This is the outer wall of an air shower's left side case, beside a gangway where people brush past. 300 a year.

- It closes a bay 1300 mm wide and 1980 high between two door columns, flush with them. Measure from the bay's vertical centre line and its foot.
- It is welded to the frame's flanges all round and to decks at 516 and 1605.
- Between those decks, a filter box is welded on with brims that begin 340 each side of the centre. A stiffener 86 wide over its feet runs up the centre.
- Inside that box the fan's pressure pushes outward with up to 700 Pa.
- A plate for switchgear, 620 x 296, is welded inside, its middle 1793 up and 10 toward the exit.
- An isolator switch sits 370 from the centre toward the entry, 1760 up. Its shaft is 6 thick, with a collar of 9 where it passes through the skin, and four M4 screws stand on a 36 square.
- Indoors, wiped down regularly.

With a frame behind every edge, the skin needs no folds of its own. It stays a flat laser-cut sheet of stainless 304, 1299 x 1980, which leaves half a millimetre at each column.

The gauge follows from the pressure. The widest free strip inside the box runs from the stiffener's foot at 43 to the filter box at 340, so it spans 297. With welded edges, a 1.21 mm sheet bows there by about 0.5 mm at 700 Pa, which does not show. Thicker sheet would only add mass.

For the isolator there is a shaft hole of 10 and four screw holes of 4.5. The outer rim is the only cut edge a passing hand meets, and the sheet is too large to tumble. It is therefore broken by 0.3 mm at 45 degrees on the outside, before welding.

CAD program (build123d, mm):

```python
"""Left skin."""

from build123d import *

SKIN = 1.21
EDGE_BREAK = 0.3
CLEAR = {2.5: 2.9, 3: 3.4, 4: 4.5, 5: 5.5, 6: 6.6}
DEPTH = 1500
HEIGHT = 2100
BASE_H = 40
ROOF_H = 80
POST = 100
CEILING = HEIGHT - ROOF_H
CASE_H = CEILING - BASE_H
BAY_Y = DEPTH / 2 - POST
SEAM = 1
PANEL_L = 2 * BAY_Y - SEAM
ISOLATOR_Y = -370
ISOLATOR_Z = 1800
ISOLATOR_HOLES = 36
ISOLATOR_SHAFT_HOLE = 10


def holes(plane, spots, d, reach=5):
    """Round holes at the spots of a plane, as deep as the reach to each side of it."""
    with Locations(*[plane * Pos(*spot) for spot in spots]):
        Cylinder(d / 2, 2 * reach, mode=Mode.SUBTRACT)


def slab(plane, width, height, t, r=0, at=(0, 0), mode=Mode.ADD):
    """A rectangle with round corners, raised from a plane or cut into it."""
    with BuildSketch(plane) as outline:
        with Locations(at):
            RectangleRounded(width, height, r) if r else Rectangle(width, height)
    extrude(outline.sketch, t, dir=plane.z_dir, mode=mode)


def on_square(side):
    return [(i * side / 2, k * side / 2) for i in (-1, 1) for k in (-1, 1)]


def shifted(spots, u, v):
    return [(a + u, b + v) for a, b in spots]


def make_right_skin():
    with BuildPart() as skin:
        slab(Plane.YZ, PANEL_L, CASE_H, SKIN, at=(0, CASE_H / 2))
        chamfer(skin.edges().group_by(Axis.X)[-1], EDGE_BREAK)
    return skin.part


with BuildPart() as skin:
    add(make_right_skin())
    holes(Plane.YZ, [(-ISOLATOR_Y, ISOLATOR_Z - BASE_H)], ISOLATOR_SHAFT_HOLE)
    holes(Plane.YZ, shifted(on_square(ISOLATOR_HOLES), -ISOLATOR_Y, ISOLATOR_Z - BASE_H), CLEAR[4])

result = skin.part
```
